The rear of a servo motor needs a lid that closes over the encoder and carries its connector. From the joint face, the shield's 95.97 mm spigot enters 7 mm and has an O-ring; four M4 screws sit on a 115 mm circle at 45 degrees. Inside, the encoder is 63 mm across and its plug reaches 21 mm from the joint, with a wire loop about 7 mm beyond that.

The connector is an M23 receptacle with a 28 mm square flange and M3 screws on a 22.6 mm square. It points radially upward, needs a 20 mm hole for its 9 mm tail, and stands 21 mm above its seat with the gasket. Its top must stay within 90 mm of the shaft's axis, and the lid may reach 65 mm back from the joint. Coolant and dust must stay out; 4,000 a year.

A round shell with a square turret and four ears is too irregular to turn, and 4,000 a year carries a die, so it is cast in A380. A slide draws the turret's bore, which widens outward from 21 to about 22.5 mm.

The shell is 36.5 mm long with a 3 mm end wall, which leaves 12 mm behind the plug for the wire loop. Its sides lean 2 degrees for the die. The mouth is bored to 96 mm, with a chamfer that leads the O-ring in.

The turret is 31 mm wide, so the 28 mm flange lies fully on it. Its top is milled flat at 68 mm from the axis, which puts the connector's top at about 89 mm. The M3 threads are blind, 6.5 mm deep, so they open no path for water. The ears are 5 mm thick and lie outside the O-ring, so their screw holes need no seal.

The part in CadQuery (millimetres):

```python
"""Encoder cover."""

import math
import cadquery as cq

BODY_L = 241.5
FLANGE_T = 17
HOUSING_L = 106
BRAKE_HOUSING_L = 60
BRAKE_HOUSING_AT = FLANGE_T + HOUSING_L
REAR_AT = BRAKE_HOUSING_AT + BRAKE_HOUSING_L
STOCK = 0.5  # left on the joint face and in the bore, for machining; the turret's top has up to 1. The ears and the turret are drawn without their small root fillets
CLEAR = {3: 3.4, 4: 4.5, 5: 5.5, 6: 6.6}  # clearance holes
PITCH = {3: 0.5, 4: 0.7, 5: 0.8, 6: 1, 8: 1.25}
TAP_DRILL = {3: 2.5, 4: 3.3, 5: 4.2, 6: 5, 8: 6.8}
SPIGOT_L = 7
COVER_SEAT = 22
COVER_SPIGOT_D = 96
COVER_SCREW_R = 57.5
COVER_AT = REAR_AT + COVER_SEAT
COVER_L, COVER_D, COVER_WALL, EAR_D, EAR_T = BODY_L - COVER_AT, 103, 3, 12, 5
TURRET_W, TURRET_L, TURRET_TOP, TURRET_MID, TURRET_BORE = 31, 33.5, 68, 18.5, 21
M23_HOLES = 22.6


def slope(length, degrees):
    return length * math.tan(math.radians(degrees))


def revolved(corners):
    """Half a section (r, z), revolved about z."""
    return cq.Workplane("XZ").polyline(corners).close().revolve(360, (0, 0, 0), (0, 1, 0))


def drill_depth(d, thread):
    """Full-diameter depth of a blind hole under a thread of that length."""
    return thread + 2 * PITCH[d]


def tapped_hole(d, thread):
    """A blind tapped hole that enters at z = 0 and runs to -z, with its drill point."""
    r, deep = TAP_DRILL[d] / 2, drill_depth(d, thread)
    return revolved([(0, 0), (d / 2, 0), (d / 2, -thread), (r, -thread), (r, -deep), (0, -deep - slope(r, 31))])


THREADS = {"retainer": 11, "brake": 13, "cover": 9, "carrier": 6.5, "board": 7, "M23": 6.5}  # tapped depths
COVER_BORE_CUT = [(COVER_SPIGOT_D / 2 + 0.8, 0), (COVER_SPIGOT_D / 2, 0.8), (COVER_SPIGOT_D / 2, SPIGOT_L + 0.5), (COVER_SPIGOT_D / 2 - 1.5, SPIGOT_L + 2)]
TURRET = cq.Plane(origin=(0, TURRET_TOP, TURRET_MID), xDir=(-1, 0, 0), normal=(0, 1, 0))


def turret_core():
    """The bore under the feedback connector, drawn by a slide."""
    return cq.Workplane(
        obj=cq.Solid.makeCone(
            TURRET_BORE / 2,
            TURRET_BORE / 2 + 0.8,
            TURRET_TOP + 2 - 42,
            pnt=cq.Vector(0, 42, TURRET_MID),
            dir=cq.Vector(0, 1, 0),
        )
    )


def encoder_cover_room():
    inner = COVER_SPIGOT_D / 2 - STOCK
    top = COVER_L - COVER_WALL
    room = revolved([(0, -STOCK), (inner, -STOCK), (inner - slope(COVER_L, 2), top), (0, top)])
    return room.faces(">Z").edges().fillet(3)


def turret_pocket():
    w, low, top = TURRET_W - 5, COVER_D / 2, TURRET_TOP - 2.5
    profile = cq.Sketch().rect(w, top - low).vertices().fillet(1.5)
    return (
        cq.Workplane("XY", origin=(0, (low + top) / 2, -STOCK))
        .placeSketch(profile)
        .extrude(4.2, taper=5)
    )


def encoder_cover_casting():
    body = revolved([(0, -STOCK), (COVER_D / 2, -STOCK), (COVER_D / 2 - slope(COVER_L, 2), COVER_L), (0, COVER_L)])
    body = body.faces(">Z").edges().fillet(5)
    ears = (
        cq.Workplane("XY", origin=(0, 0, -STOCK))
        .polarArray(COVER_SCREW_R - EAR_D / 2, 45, 360, 4)
        .slot2D(2 * EAR_D, EAR_D)
        .extrude(EAR_T + STOCK, taper=2.5)
    )
    low, top = 35, TURRET_TOP + 1
    profile = cq.Sketch().rect(TURRET_W, top - low).vertices(">Y").fillet(2)
    turret = (
        cq.Workplane("XY", origin=(0, (low + top) / 2, -STOCK))
        .placeSketch(profile)
        .extrude(TURRET_L + STOCK, taper=1.2)
    )
    return (
        body.union(ears)
        .union(turret)
        .cut(encoder_cover_room())
        .cut(turret_core())
        .cut(turret_pocket())
    )


joint_cut = revolved([(0, -1), (75, -1), (75, 0), *COVER_BORE_CUT, (0, SPIGOT_L + 2)])
turret_top_cut = cq.Workplane(TURRET).rect(100, 100).extrude(10)
screw_holes = (
    cq.Workplane("XY", origin=(0, 0, -1))
    .polarArray(COVER_SCREW_R, 45, 360, 4)
    .circle(CLEAR[4] / 2)
    .extrude(COVER_L)
)
m23_hole = tapped_hole(3, THREADS["M23"]).val()
m23_holes = (
    cq.Workplane(TURRET)
    .rarray(M23_HOLES, M23_HOLES, 2, 2)
    .eachpoint(lambda loc: m23_hole.moved(loc), True)
)

cover = (
    encoder_cover_casting()
    .cut(joint_cut)
    .cut(turret_top_cut)
    .cut(screw_holes)
    .cut(m23_holes)
)

result = cover
```
